At each end of a tube heater, a block has to carry the quartz process tube and keep the heat in. One design serves both ends, so we need 24 a year.

The tube is 225 mm outside, weighs about 12 kg and runs at up to 1000 °C. It must lie on the heater's axis. It is pushed in last, through both blocks. Quartz chips easily, so give it 6 mm of play in diameter. Two turns of 10 mm ceramic rope, packed in from outside, then close the gap.

Measure from the end of the heater's 390 mm shell. Inward, the insulation has a bore of 278 mm, and the coil with its spacers begins at 113 mm. Outward, at the mouth end, an exhaust box begins at 36 mm; the rope is reached through its 250 mm hole. No hot air should escape between heater and box.

The block is a flanged plug of ceramic fibre, which bears the heat and is soft enough for quartz to lie on. It is sawn from a sleeve and milled.

Its spigot is 277.8 mm across and reaches 100 mm into the insulation, 13 mm short of the coil's spacers. The flange is 387 mm across and 36 mm thick. It covers the end of the insulation and fills the space up to the exhaust box.

The bore is 231 mm for the 225 mm tube. A centred bore would let the tube sink by 3 mm, so I set it 3 mm high. The tube then rests on the heater's axis, and the block has a definite top.

Both ends of the bore have 45° lead-ins, because the tube's end must find its way through two blocks. At the outer face a seat 245 mm across and 20 mm deep takes the two turns of rope.

The model, in CadQuery:

```python
"""End block 225."""

import cadquery as cq

SKIN = 1.5
SHELL_D = 390
FIBRE_BORE = 278
CEMENT_GAP = 0.2
BLOCK_FLANGE, BLOCK_SPIGOT = 36, 100
TUBE_PLAY, TUBE_LEAD_IN, ROPE_D, PACKING_L = 6, 12, 10, 20  # of a tube in its end blocks, and the rope that closes the gap
QUARTZ_TUBE = (217, 225)


def end_block_profile(tube):
    """With the seat of the rope collar at the outer end, and a lead-in at both."""
    seat, spigot, rim, floor = tube[1] / 2 + ROPE_D, (FIBRE_BORE - CEMENT_GAP) / 2, SHELL_D / 2 - SKIN, PACKING_L - BLOCK_FLANGE
    return [(seat, -BLOCK_FLANGE), (rim, -BLOCK_FLANGE), (rim, 0), (spigot, 0), (spigot, BLOCK_SPIGOT - 4), (spigot - 4, BLOCK_SPIGOT), (seat, BLOCK_SPIGOT),
            (seat - TUBE_LEAD_IN, BLOCK_SPIGOT - TUBE_LEAD_IN), (seat - TUBE_LEAD_IN, floor + TUBE_LEAD_IN), (seat, floor)]


def end_block(tube):
    """x is up: the bore lies high by half its play, so that the tube rests on the heater's axis."""
    bore = (
        cq.Workplane("XY", origin=(TUBE_PLAY / 2, 0, -BLOCK_FLANGE))
        .circle((tube[1] + TUBE_PLAY) / 2)
        .extrude(BLOCK_FLANGE + BLOCK_SPIGOT)
    )
    return (
        cq.Workplane("XZ")
        .polyline(end_block_profile(tube))
        .close()
        .revolve(360, (0, 0, 0), (0, 1, 0))
        .cut(bore)
    )


def make_end_block_225():
    return end_block(QUARTZ_TUBE)


result = make_end_block_225()
```
